A 58 g loudspeaker driver must be pressed onto a foam gasket inside a small speaker, evenly enough to seal and without touching its basket. Taking the driver's axis and the inner face of its rim as datum, the rim is 53 mm across and the basket passes through that face at 48 across and then narrows; three bosses, 4.3 across and cored for 2 mm tapping screws, end level with the face on a radius of 32, one straight up and the others at 120°. Allow 50 N for the squeezed gasket, beside which the 3 N of the moving cone is small; the space inward is free, the air is dry, and output is 100,000 a year.

The gasket pushes back all round, but screws hold at three points only, so stiffness between them matters. A moulded ABS ring can carry a rib at no extra cost; a flat sheet ring could not.

The bore is 48.8, which clears the basket by 0.4 a side and leaves 2.1 of the rim to press on. The plate is 2.4 thick. A round rib rises another 2.5 above the rim's edge and stiffens the spans between screws.

Three lugs, 9.6 wide, reach the bosses. Each takes about 17 N at 3.5 beyond the ring's edge: 17 × 3.5 / (9.6 × 2.4² / 6) = 6.5 MPa, low for ABS. Their corners are rounded to 2 where they join the ring.

Bosses and driver rim end level, so the flat face lands on both. The screws can then be driven home, and the gasket's squeeze doesn't depend on how hard they are turned. Plate and rib all face one way, so a two-plate mould suffices.

The part in OpenSCAD (millimetres):

```openscad
// Clamp ring.

$fn = 192;

SCREW_HOLE_D = 2.4;
DRIVER_D = 53.0;
SEAT_D = 47.6;
CLAMP_R = 32.0;
CLAMP_T = 2.4;
CLAMP_SCREWS = [for (a = [0, 120, 240]) [CLAMP_R * sin(a), CLAMP_R * cos(a)]];

bore = SEAT_D / 2 + 0.6;
rim = DRIVER_D / 2 + 2;
eps = 0.01;

// A closed profile of (r, z), revolved about z.
module turned(points) {
    rotate_extrude() polygon(points);
}

module slot(length, d) {
    hull()
        for (x = [-length / 2, length / 2])
            translate([x, 0]) circle(d = d);
}

module plate() {
    difference() {
        // the lugs run into the rim with a 2 mm fillet
        offset(r = -2) offset(delta = 2) union() {
            circle(rim);
            for (a = [90, 210, 330])
                rotate(a) translate([CLAMP_R - 3, 0]) slot(6, 9.6);
        }
        circle(bore);
        for (p = CLAMP_SCREWS)
            translate(p) circle(d = SCREW_HOLE_D);
    }
}

union() {
    linear_extrude(CLAMP_T) plate();
    turned([
        [bore + 1.3, CLAMP_T - eps],
        [bore + 2.7, CLAMP_T - eps],
        [bore + 2.7, CLAMP_T],
        [bore + 2.6, CLAMP_T + 2.5],
        [bore + 1.4, CLAMP_T + 2.5],
        [bore + 1.3, CLAMP_T]
    ]);
}
```
